Between a servo motor's stator housing and its brake housing, both 88 mm square with 80 mm bores, we need a wall that carries the rotor's rear bearing on one side and the brake on the other. From the brake housing's front face as z = 0, plus toward the stator: the stator housing starts at z = 6.5; a 6201 bearing (32 x 10) starts at z = 2.1 on a 1.6 mm wave washer and must slide as the shaft grows; the brake's hub, 25 mm across, turns with the shaft and reaches forward to z = 0.1, and its 18 mm collar runs on to the bearing; the brake's 74 mm counterplate bears at z = -3 with 354 N, and three M4 screws at 33 mm radius, at 30, 150 and 270 degrees, bring in up to 6.4 N m. The counterplate has a 3.5 mm hole for a clocking pin at the same radius, at 0 degrees. Angles run anticlockwise as seen from the stator, with the top at 90. Four M4 screws and one 2.5 mm pin pass through the corners, at 48 and 53.2 mm radius (the pin at 45 degrees), a 7 x 7.6 mm plug must pass near the top, and a thermal switch there reaches back to z = 10.5, 24.5 to 29.5 mm above the axis. IP54; 400 a year.

Two housings, a sliding bearing and a brake all locate here, so both sides are turned from one piece of square 6061 bar and the outline is milled to match the housings.

Each side has a 5.5 mm spigot with 0.06 mm of play and an O-ring. The bearing slides in a plain 32 mm seat, and the wave washer rests on its floor. Behind, a shallow recess takes the counterplate.

Three pockets surround the bearing, with the ribs at 30, 150 and 270 degrees. The brake's threads run into those ribs, 10.5 mm deep, where the 4.5 mm pocket floor would be too thin. Each screw sees only 6.4 / 0.033 / 3 = 65 N from braking. The top pocket clears the thermal switch, and a 14 x 7.5 mm window in its floor passes the plug. A pin hole at 33 mm radius clocks the counterplate.

CAD program (FreeCAD, mm):

```python
"""Bearing plate. Carries the floating bearing in front and the brake behind; z = 0 is the rear face of its rim."""

import math
import FreeCAD as App
import Part
from FreeCAD import Vector

PITCH = {2.5: 0.45, 3: 0.5, 4: 0.7, 5: 0.8, 6: 1, 7: 0.75, 8: 1, 22: 1}
TAP_DRILL = {2.5: 2.05, 3: 2.5, 4: 3.3, 5: 4.2, 6: 5, 7: 6.3, 22: 21}
CLEAR = {2.5: 2.9, 3: 3.4, 4: 4.5, 5: 5.5, 6: 7}
POINT = 140  # included angle of a drill's point
EDGE = 0.3  # broken edge
LEAD = 0.5  # lead-in of seats and shaft ends
SLIP = 0.06  # play of a spigot, H8/f7
CORD_GROOVE = 2.15
CORD_DEEP = 1.15
PIN_D = 2.5
REAR_BEARING = (12, 32, 10)
BODY, FLAT, BEAD_R = 88, 68, 8.5  # the square, its flats, and the bead at each corner
CORNERS = (45, 135, 225, 315)
TIE_R = 48
TIE_M = 4
PIN_R = 53.2  # clocking pins, in the first corner
BORE = 80
SPIGOT_L, CORD_FROM = 5.5, 1.5  # spigots, and the land at the root of each
PLATE_T = 6.5
KIDNEY_R = 28.5
KIDNEY_W = 13
PLATE_KIDNEY = 74
PLATE_KIDNEYS = (90, 210, 330)
PLATE_HOLE_D, PLATE_FLOOR, BRAKE_FACE_Z = 26, 0.5, -3
WINDOW_Y, WINDOW = 30.8, (14, 7.5)  # the way of the stator's plugs and leads through the bearing plate
COUNTERPLATE_D = 74
BRAKE_PLAY = 0.4
BRAKE_R = 33
BRAKE_M = 4
BRAKE_THREAD = 10.5
BRAKE_SCREWS = (30, 150, 270)
UP = Vector(0, 0, 1)


def polar(radius, angle, z=0):
    return Vector(radius * math.cos(math.radians(angle)), radius * math.sin(math.radians(angle)), z)


def circle_of(radius, angles, z=0):
    """Places on a circle at height z."""
    return [polar(radius, a, z) for a in angles]


def chamfered(points):
    """A contour of (diameter, z) from corners (diameter, z) or (diameter, z, chamfer)."""
    out = []
    for i, (d, z, *size) in enumerate(points):
        if not size:
            out.append((d, z))
            continue
        for other in (points[i - 1], points[(i + 1) % len(points)]):
            length = math.hypot((other[0] - d) / 2, other[1] - z)
            out.append((d + (other[0] - d) * size[0] / length, z + (other[1] - z) * size[0] / length))
    return out


def turned(points):
    """A turned piece, from the contour of its half section."""
    corners = [Vector(d / 2, 0, z) for d, z in chamfered(points)]
    section = Part.Face(Part.makePolygon(corners + corners[:1]))
    return section.revolve(Vector(0, 0, 0), UP, 360)


def groove(d0, d1, z, width):
    """A groove between two diameters, from z upward."""
    return turned([(d0, z), (d1, z), (d1, z + width), (d0, z + width)])


def drilled(d, depth):
    """A blind hole with its drill point, up from z = 0."""
    point = Part.makeCone(d / 2, 0, d / 2 / math.tan(math.radians(POINT / 2)), Vector(0, 0, depth))
    return Part.makeCylinder(d / 2, depth).fuse(point)


def tapped(size, depth):
    """A blind thread, drilled three pitches deeper."""
    hole = drilled(TAP_DRILL[size], depth + 3 * PITCH[size])
    return hole.fuse(Part.makeCylinder(size / 2, depth)).removeSplitter()


def body_outline():
    """The motor's square, with a bead set below the flats at each corner."""
    b, f = BODY / 2, FLAT / 2
    corner = Vector(f, f, 0)
    side = [
        Part.LineSegment(Vector(b, -f, 0), Vector(b, f, 0)).toShape(),
        Part.LineSegment(Vector(b, f, 0), Vector(f + BEAD_R, f, 0)).toShape(),
        Part.Arc(corner + polar(BEAD_R, 0), corner + polar(BEAD_R, 45), corner + polar(BEAD_R, 90)).toShape(),
        Part.LineSegment(Vector(f, f + BEAD_R, 0), Vector(f, b, 0)).toShape(),
    ]
    edges = [e.rotated(Vector(0, 0, 0), UP, turn) for turn in (0, 90, 180, 270) for e in side]
    return Part.Face(Part.Wire(edges))


def kidneys(angles, span, z):
    """Pockets round a bearing hub, with ribs between them."""
    inner, outer = KIDNEY_R - KIDNEY_W / 2, KIDNEY_R + KIDNEY_W / 2
    pockets = []
    for angle in angles:
        a0, a1 = angle - span / 2, angle + span / 2
        tip0 = polar(KIDNEY_R, a0, z) + polar(KIDNEY_W / 2, a0 - 90)
        tip1 = polar(KIDNEY_R, a1, z) + polar(KIDNEY_W / 2, a1 + 90)
        arcs = [
            Part.Arc(polar(outer, a0, z), polar(outer, angle, z), polar(outer, a1, z)),
            Part.Arc(polar(outer, a1, z), tip1, polar(inner, a1, z)),
            Part.Arc(polar(inner, a1, z), polar(inner, angle, z), polar(inner, a0, z)),
            Part.Arc(polar(inner, a0, z), tip0, polar(outer, a0, z)),
        ]
        pockets.append(Part.Face(Part.Wire([a.toShape() for a in arcs])))
    return pockets


def slot(length, width, y, z):
    """A slot along x, of the given overall length."""
    r = width / 2
    x = length / 2 - r
    return Part.Face(Part.Wire([
        Part.LineSegment(Vector(-x, y - r, z), Vector(x, y - r, z)).toShape(),
        Part.Arc(Vector(x, y - r, z), Vector(x + r, y, z), Vector(x, y + r, z)).toShape(),
        Part.LineSegment(Vector(x, y + r, z), Vector(-x, y + r, z)).toShape(),
        Part.Arc(Vector(-x, y + r, z), Vector(-x - r, y, z), Vector(-x, y - r, z)).toShape(),
    ]))


PLATE_END = PLATE_T + SPIGOT_L
PLATE_FRONT_SPIGOT = [(BORE - SLIP, PLATE_T), (BORE - SLIP, PLATE_END, LEAD)]
PLATE_SEAT = [(REAR_BEARING[1], PLATE_END, LEAD), (REAR_BEARING[1], PLATE_FLOOR), (PLATE_HOLE_D, PLATE_FLOOR)]
PLATE_BRAKE_SEAT = [(PLATE_HOLE_D, BRAKE_FACE_Z, EDGE), (COUNTERPLATE_D + BRAKE_PLAY, BRAKE_FACE_Z), (COUNTERPLATE_D + BRAKE_PLAY, -SPIGOT_L, LEAD)]
PLATE_REAR_SPIGOT = [(BORE - SLIP, -SPIGOT_L, LEAD), (BORE - SLIP, 0)]
PLATE_CORDS = [(BORE, BORE - 2 * CORD_DEEP, z, CORD_GROOVE) for z in (PLATE_T + CORD_FROM, -CORD_FROM - CORD_GROOVE)]
PLATE_POCKET_Z = PLATE_FLOOR + 1


def through(d, place):
    """A hole through the whole plate."""
    return Part.makeCylinder(d / 2, PLATE_END + SPIGOT_L + 2, place - Vector(0, 0, SPIGOT_L + 1))


plate = body_outline().extrude(Vector(0, 0, PLATE_T))
plate = plate.cut(Part.makeCylinder(COUNTERPLATE_D / 2, PLATE_T))
plate = plate.fuse(turned(PLATE_FRONT_SPIGOT + PLATE_SEAT + PLATE_BRAKE_SEAT + PLATE_REAR_SPIGOT)).removeSplitter()
for cord in PLATE_CORDS:
    plate = plate.cut(groove(*cord))
for pocket in kidneys(PLATE_KIDNEYS, PLATE_KIDNEY, PLATE_END):
    plate = plate.cut(pocket.extrude(Vector(0, 0, PLATE_POCKET_Z - PLATE_END)))
window = slot(*WINDOW, WINDOW_Y, PLATE_POCKET_Z)
plate = plate.cut(window.extrude(Vector(0, 0, BRAKE_FACE_Z - PLATE_POCKET_Z)))
for place in circle_of(BRAKE_R, BRAKE_SCREWS, BRAKE_FACE_Z):
    plate = plate.cut(tapped(BRAKE_M, BRAKE_THREAD).translated(place))
for place in circle_of(TIE_R, CORNERS):
    plate = plate.cut(through(CLEAR[TIE_M], place))
for place in circle_of(PIN_R, CORNERS[:1]) + circle_of(BRAKE_R, [0]):
    plate = plate.cut(through(PIN_D, place))

result = plate.removeSplitter()
Part.show(result)
```
